- Sleeve that carries a hob spindle's bearings and shifts it ±20 mm along its axis to spread hob wear. Distances are from the front of the housing's bore, at mid-shift.
- Housing: a 170 mm bore whose cap clamps the sleeve during cutting. Oil arrives through 6 mm holes at 75 and 220 mm, which meet the bore in line with one of the yoke's screws.
- Bearings: two 32018 taper rollers, 140 mm outside and 32 mm wide, set against each other at 16 to 48 and 278 to 310 mm.
- Seal: 140 mm outside, 12 mm wide, ahead of the front bearing.
- Shift yoke: bolts to the rear end at 310 mm, with six M6 on a 155 mm circle.
- Main load: 1950 N m on a 200 mm gear radius is 9.8 kN. The gear overhangs the rear bearing by 116 mm, which makes 9.8 × 378/262 = 14 kN there.
- One per machine, 20 a year.

The quill has to slide freely, clamp firmly and keep two taper bearings in line. It is turned from C45 tube, which saves boring out a solid bar, then ground outside and in both seats.

- **Outside:** 169.94 mm, so it slides with 0.06 mm of play until the cap closes on it.
- **Seats:** 139.975 mm, a light press fit. The 126 mm bore between them leaves 7 mm shoulders that take the bearings' thrust. At the rear, 14 kN on the outer ring's 140 × 24 mm is 4.2 MPa.
- **Front seat:** 48 mm deep, so the seal shares the bearing's bore and runs true with it.
- **Walls:** 15 mm at the seats, which just takes the yoke's M6 threads in its middle, and 22 mm between.
- **Oil:** two milled slots, 54 × 14 mm and 3 mm deep, stay under the housing's holes over the whole 40 mm of shift. A 6.6 mm hole leads inward from each.

The model, in FreeCAD:

```python
"""Quill, along z: the front of the housing's bore is at z = 300, and the rear end is up."""

from math import cos, radians, sin
import FreeCAD as App
import Part
from FreeCAD import Vector

X = Vector(1, 0, 0)
Z = Vector(0, 0, 1)


def polar(radius, angle):
    return radius * cos(radians(angle)), radius * sin(radians(angle))


def circle_of(d, count):
    return [polar(d / 2, 360 * k / count) for k in range(count)]


CLEARANCE = {4: 4.5, 5: 5.5, 6: 6.6, 8: 9, 10: 11, 12: 13.5, 16: 17.5, 20: 22, 24: 26}
BEARING = {"6208": (40, 80, 18), "6308": (40, 90, 23), "6210": (50, 90, 20), "6016": (80, 125, 22), "32016": (80, 125, 29), "32018": (90, 140, 32)}
PLAY = 0.06  # of running fits
N7 = -0.025
SHIFT = 20
QUILL_D = 170
QUILL_Y = (300, 610)
SPINDLE_BEARINGS = (QUILL_Y[0] + 16, QUILL_Y[1] - BEARING["32018"][2])
YOKE_BOLTS = (6, 25, 13, circle_of(155, 6))  # diameter, length, grip, points
QUILL_OIL = ((375, 356), (520, 539))  # the middle of each oil slot, and its hole near the end toward the bearing
QUILL_SLOT = (2 * SHIFT + 14, 14, 3)


def turned(corners):
    """An outline in (radius, z), revolved about the z axis."""
    points = [Vector(r, 0, z) for r, z in corners]
    face = Part.Face(Part.makePolygon(points + points[:1]))
    return face.revolve(Vector(0, 0, 0), Z, 360)


def tap(bolts, z):
    """The tapped holes under a set of screws."""
    d, length, grip, points = bolts
    depth = length - grip + d / 2
    return [Part.makeCylinder(d / 2, depth, Vector(x, y, z - depth)) for x, y in points]


def oval(size, x, middle):
    """A slot along z, cut outwards from x."""
    length, width, depth = size
    r = width / 2
    low, top = middle - length / 2 + r, middle + length / 2 - r
    a, b = Vector(x, -r, low), Vector(x, r, low)
    c, d = Vector(x, r, top), Vector(x, -r, top)
    wire = Part.Wire([
        Part.Arc(a, Vector(x, 0, low - r), b).toShape(),
        Part.LineSegment(b, c).toShape(),
        Part.Arc(c, Vector(x, 0, top + r), d).toShape(),
        Part.LineSegment(d, a).toShape(),
    ])
    return Part.Face(wire).extrude(X * depth)


(front, rear), (_, seat, width) = QUILL_Y, BEARING["32018"]
outer = (QUILL_D - PLAY) / 2
hole_r = seat / 2 - 7
seat_r = (seat + N7) / 2

quill = turned([
    (hole_r, SPINDLE_BEARINGS[0] + width),
    (seat_r, SPINDLE_BEARINGS[0] + width),
    (seat_r, front + 1),
    (seat_r + 1, front),
    (outer - 1, front),
    (outer, front + 1),
    (outer, rear - 1),
    (outer - 1, rear),
    (seat_r + 1, rear),
    (seat_r, rear - 1),
    (seat_r, SPINDLE_BEARINGS[1]),
    (hole_r, SPINDLE_BEARINGS[1]),
])

for middle, hole in QUILL_OIL:  # oil reaches the bearings over the whole shift
    quill = quill.cut(oval(QUILL_SLOT, QUILL_D / 2 - QUILL_SLOT[2], middle))
    quill = quill.cut(Part.makeCylinder(CLEARANCE[6] / 2, QUILL_D, Vector(0, 0, hole), X))
quill = quill.cut(tap(YOKE_BOLTS, rear))

result = quill
Part.show(result)
```
